The underside of a climbing robot's drive module is open behind its row of magnets, and needs a cover that keeps grinding dust and steel chips off the motor and comes away when the magnets are serviced. The opening lies between two side plates, each 10 mm thick, with their outer faces 98 mm apart; their lower edges are straight for 194 mm, from the magnets' steel yoke at the front to the back plate, and have M4 threads 24 and 162 mm from the front end. The magnets' own steel cover is folded up behind the yoke, where it stands out 1 mm, and its screw heads 2.7 mm. The cover may be leant on with 100 N, works outdoors 50 to 75 mm above the wall, and is needed 60 times a year.

A flat sheet is enough, since the side plates' edges already lie in one plane. I choose 5052-H32, 2 mm thick. It isn't magnetic, so the magnets next to it can't turn it into a catcher of steel dust.

Over the 78 mm between the side plates, 100 N in the middle gives 100 × 78 / 4 = 1950 N mm. Spread over a strip as wide as the span, that is 38 MPa, well within the sheet.

The plate is 98 mm wide, flush with the side plates, and 189 mm long. It starts 4 mm behind the yoke and ends 1 mm short of the back plate, so that the metal clears the screw heads of the magnets' cover in front and the back plate behind. Four 4.5 mm holes match the threads. The corners are rounded to 2 mm. The outline and holes come from the laser in one cut, and the sheet is then tumbled and powder-coated black.

The sheet alone wouldn't keep the dust out: between the side plates it leaves a slot of 3 mm to the magnets' cover, just where steel chips gather, and one of 1 mm to the back plate. So a strip of 1.5 mm rubber, 78 mm wide so that it touches both side plates, lies inside each end, with 15 mm of its length glued to the sheet after coating. The front one reaches 10 mm past the edge, so that it laps 6 mm over the top of the yoke, and the rear one reaches 1 mm, up to the back plate. The plate goes on front end first, and is pushed back against the back plate before its screws are tightened.

The part in FreeCAD (millimetres):

```python
"""Belly plate, without its rubber strips. y runs back from the front end of the side plates' lower edges; z = 0 lies on those edges, and z points down to the wall."""

import math
import FreeCAD as App
import Part
from FreeCAD import Vector

CLEARANCE = {2: 2.4, 2.5: 2.9, 3: 3.4, 4: 4.5, 5: 5.5, 6: 6.6, 8: 9, 10: 11, 12: 13.5}  # ISO 273 medium
MODULE_PITCH = 10
WHEEL_D = 270
AXLE_Z = WHEEL_D / 2
SIDE_X, SIDE_T = 39, 10
SIDE_OUT = SIDE_X + SIDE_T
BACK_Y = -270
BACK_Z = (-108, 40)
BELLY_T = 2
MAGNET_GAP, MAGNET, MAGNET_SKIN, YOKE_T, FACET, FACET_ANGLE = 9, (120, 25, 25), 1, 8, 80, 10
YOKE_WING = 54
YOKE_UNDER = MAGNET_GAP + MAGNET_SKIN + MAGNET[2]


def polar(radius, angle):
    return radius * math.cos(math.radians(angle)), radius * math.sin(math.radians(angle))


def turned_by(point, angle):
    v = App.Rotation(Vector(0, 0, 1), angle).multVec(Vector(point[0], point[1], 0))
    return v.x, v.y


SIDE_MID = SIDE_X + SIDE_T / 2
WING = polar(YOKE_WING, FACET_ANGLE)
YOKE_OFFSET = polar(YOKE_T, 90 - FACET_ANGLE)
BELLY_LINE = [
    (-(FACET / 2 + WING[0]) + YOKE_OFFSET[0], YOKE_UNDER - AXLE_Z + WING[1] + YOKE_OFFSET[1]),
    turned_by((BACK_Y, BACK_Z[0]), -MODULE_PITCH),
]
BELLY_L = math.dist(*BELLY_LINE)

plate = Part.makeBox(2 * SIDE_OUT, BELLY_L - 1 - 4, BELLY_T, Vector(-SIDE_OUT, 4, 0))
corners = [e for e in plate.Edges if abs(e.CenterOfMass.z - BELLY_T / 2) < 1e-6]
plate = plate.makeFillet(2, corners)

holes = [
    Part.makeCylinder(CLEARANCE[4] / 2, BELLY_T + 2, Vector(x, y, -1))
    for y in (24, BELLY_L - 32)
    for x in (SIDE_MID, -SIDE_MID)
]

# After coating, strips of 1.5 mm rubber are glued on the inside, at z = 0: 78 x 25 in front, 10 of it past the edge, and 78 x 16 at the back, 1 of it past the edge
result = plate.cut(holes)
Part.show(result)
```
